Chips and coolant must be kept off the bearing seal of a swivel module's output. Please design the ring that covers the gap between the turning flange and the housing.

Measure from the housing face. The flange is 50 mm across and stands 4 mm above that face; it turns at up to 360 degrees a second and must not be touched. The housing has a 59 mm bore with a groove in its wall, from 0.6 to 1.6 mm deep and 59.8 mm across. The bearing's outer ring begins 1.5 mm down. The cover must stay below the flange's front, carries no load, and should go on by hand without screws. There are 1,500 a year, and no money for a mould.

Acetal suits a cover that snaps in: it bends without cracking and stands coolant. With no mould allowed, it is turned from tube.

The bore is 50.4 mm, which leaves 0.2 mm all round the flange. That holds back chips thicker than 0.2 mm and most of a jet, but finer chips and some coolant still reach the seal, so this need is met only in part. No ring that stays clear of the flange can shut coolant out; the seal's own two lips, which are made to shut against water, must keep it from the bearing. The cap rises 2 mm above the housing, half of the flange's height, and slopes down to a 0.6 mm edge so that chips find little to catch on. Its 60 mm rim stops it at the housing face.

Below the face a skirt 58.9 mm across and 0.8 mm thick enters the bore. It is 1.4 mm long and ends 0.1 mm short of the bearing ring. A barb on it measures 59.6 mm, so it is squeezed by 0.6 mm, or 1 %, on the way in and then opens into the 59.8 mm groove.

The part in FreeCAD (millimetres):

```python
"""Bearing cap. Origin on the face that lies on the housing; the skirt points to +z."""

import FreeCAD as App
import Part
from FreeCAD import Vector

RING_D = 59
CAP_D, CAP_BORE, CAP_RISE, CAP_EDGE, CAP_WALL = 60, 50.4, 2, 0.6, 1.2
SKIRT_ID, SKIRT_D, SKIRT_L = 57.3, 58.9, 1.4
BARB, BARB_FROM, BARB_LAND = 0.3, 0.7, 0.1  # snaps into a groove of the seat, at 1 % strain


def section(*points):
    """Half section about z, from (radius, z) corners."""
    corners = [Vector(r, 0, z) for r, z in points]
    return Part.Face(Part.makePolygon(corners + corners[:1]))


skirt, barb = SKIRT_D / 2, RING_D / 2 + BARB
cap = section(
    (CAP_BORE / 2, -CAP_RISE), (CAP_BORE / 2 + CAP_WALL, -CAP_RISE), (CAP_D / 2, -CAP_EDGE), (CAP_D / 2, 0), (skirt, 0),
    (skirt, BARB_FROM), (barb, BARB_FROM), (barb, BARB_FROM + BARB_LAND), (skirt, SKIRT_L),
    (SKIRT_ID / 2, SKIRT_L), (SKIRT_ID / 2, 0), (CAP_BORE / 2, 0)).revolve(Vector(0, 0, 0), Vector(0, 0, 1), 360)

result = cap
Part.show(result)
```
